At each end of a robot's drive rod a bearing sits on a fixed shaft, inside a fork. This part spaces the bearing's inner ring from one jaw of the fork and keeps the rod central. Two per robot make 1,000 a year.

Measure from the jaw's thrust face, a boss 60 mm across. The bearing's inner ring begins 22.5 mm away; it is 50 mm in bore and 62 across. The shaft is 50.02 mm in the bearing and up to 0.5 mm from the jaw, where it steps down to 48.05.

A plastic seal pressed into the rod's eye surrounds the space between. Its bore is 62.1 mm, less about 0.08 once it is pressed in, its body spans 6 to 16 mm from the jaw, and its outer flange, 98 across, starts 3.5 mm from the jaw. The seal turns with the rod, through less than one turn, and must not work its way out. Side load stays below 1 kN. Grease inside, wash water outside.

The spacer must also be the seal's running surface and its backstop, so one stepped ring does all three jobs. It is turned from stainless 304 hollow bar and left bright. Hollow bar saves the core, but about two thirds of its metal still becomes chips, from round the sleeve.

Blackened C45 would be cheaper and quicker to turn, but the flange stands outside the seal, in the wash water, where C45 rusts, and the rust spreads to the running surface. Stainless 304 stands up to the water without a coating that the seal could wear off.

The length is 22.5 mm, exactly the gap from jaw to bearing. The 50.1 mm bore slides over the shaft. The sleeve is 61.9 mm outside, so it bears only on the inner ring and leaves the pressed-in seal about 0.1 mm of play.

At the jaw a flange 90 mm across and 2.5 thick stands 1 mm from the seal's face. If the seal creeps outward, the flange stops it.

Strength is no issue: 1 kN on the 780 mm² or so where the ring meets the jaw's boss is 1.3 MPa.

The part in build123d (millimetres):

```python
"""Thrust washer."""

import math
from collections import namedtuple
from build123d import *

LEAD = 1
PITCH = {3: 0.5, 4: 0.7, 5: 0.8, 6: 1, 8: 1.25, 10: 1.5, 12: 1.75, 14: 2, 16: 2, 20: 2.5, 24: 3}
SIDES = (1, -1)  # left, right
COUNTERSINK = 22.4  # ISO 10642, M10


def outline(*corners):
    """A sketch through corners (u, v), or (u, v, radius) where they are rounded."""
    if sum(a[0] * b[1] - a[1] * b[0] for a, b in zip(corners, corners[1:] + corners[:1])) < 0:
        corners = corners[::-1]
    points, turns = [Vector(c[:2]) for c in corners], []
    for corner, before, at, after in zip(corners, points[-1:] + points, points, points[1:] + points[:1]):
        back, on = (before - at).normalized(), (after - at).normalized()
        half, r = math.radians(back.get_angle(on)) / 2, sum(corner[2:])
        turns.append((at + back * r / math.tan(half), at + (back + on).normalized() * (r / math.sin(half) - r), at + on * r / math.tan(half)) if r else (at,))
    edges = []
    for turn, following in zip(turns, turns[1:] + turns[:1]):
        edges += [Edge.make_three_point_arc(*turn)] if turn[1:] else []
        edges.append(Edge.make_line(turn[-1], following[0]))
    return Face(Wire(edges))


def turned(*profile, at=Location()):
    """A solid of revolution about z, through corners (r, z)."""
    with BuildPart() as piece:
        revolve(Plane.XZ * outline(*profile), Axis.Z)
    return at * piece.part


def pilot_hole(cut):
    """Diameter and depth of the hole that is drilled first."""
    if cut.kind != "tap":
        return (cut.d, cut.depth) if cut.kind != "ream" else (cut.d - (0.2 if cut.d < 13 else 0.5), cut.depth + 0.5)
    pitch = cut.pitch or PITCH[cut.d]
    return round(cut.d - pitch + 0.01, 1), cut.depth + 2 * pitch


def cutter(cut):
    r, deep = cut.d / 2, cut.depth
    if cut.kind in ("face", "back"):
        deep = deep if cut.kind == "face" else -deep
        return turned((0, 0), (r, 0), (r, deep), (0, deep))
    if cut.kind in ("bore", "through") and cut.lead:
        return turned((0, 0.5), (r + LEAD + 0.5, 0.5), (r, -LEAD), (r, -deep), (0, -deep))
    if cut.kind in ("bore", "through", "sink"):
        return turned((0, 1), (r, 1), (r, -deep), (0, -deep))
    if cut.kind == "drill":
        return turned((0, 3), (r, 3), (r, -deep), (0, -deep - 0.6 * r))
    if cut.kind == "countersink":
        return turned((0, 1), (COUNTERSINK / 2, 1), (COUNTERSINK / 2, 0), (r, r - COUNTERSINK / 2), (r, -deep), (0, -deep))
    core, drilled = pilot_hole(cut)
    return turned((0, 1), (r, 1), (r, -deep), (core / 2, -deep), (core / 2, -drilled), (0, -drilled - 0.3 * core))


def cutters(cuts):
    return [Plane(spot, z_dir=cut.way).location * tool for cut in cuts for tool in [cutter(cut)] for spot in cut.spots]


Steps = namedtuple("Steps", "start outside inside flats edge", defaults=((), None, 0.8))
THRUST_WASHER = Steps(0, [(90, 2.5), (61.9, 22.5)], [(50.1, 22.5)], edge=0.5)  # stainless steel 304, left bright, for its flange stands in wash water


def contour(start, steps, edge, inside=False):
    """The corners (r, z) along one side of a turned piece, with its outer edges chamfered."""
    way, corners = -1 if inside else 1, []
    for k, (d, end, *_) in enumerate(steps):
        before, after = (min(edge, way * (d - steps[j][0]) / 2) if 0 <= j < len(steps) else edge for j in (k - 1, k + 1))
        corners += [(d / 2 - way * before, start), (d / 2, start + before)] if before > 0.2 else [(d / 2, start)]
        corners += [(d / 2, end - after), (d / 2 - way * after, end)] if after > 0.2 else [(d / 2, end)]
        start = end
    return corners


steps = THRUST_WASHER
cuts = ()

hole = contour(steps.start, steps.inside, steps.edge, True) or [(0, steps.start), (0, steps.outside[-1][1])]
with BuildPart() as piece:
    revolve(Plane.XZ * outline(*contour(steps.start, steps.outside, steps.edge), *hole[::-1]), Axis.Z)
    if steps.flats:
        across, low, high = steps.flats
        with Locations(*[(0, side * (across / 2 + 10), (low + high) / 2) for side in SIDES]):
            Box(60, 20, high - low, mode=Mode.SUBTRACT)
    if cuts:
        add(cutters(cuts), mode=Mode.SUBTRACT)

result = piece.part
```
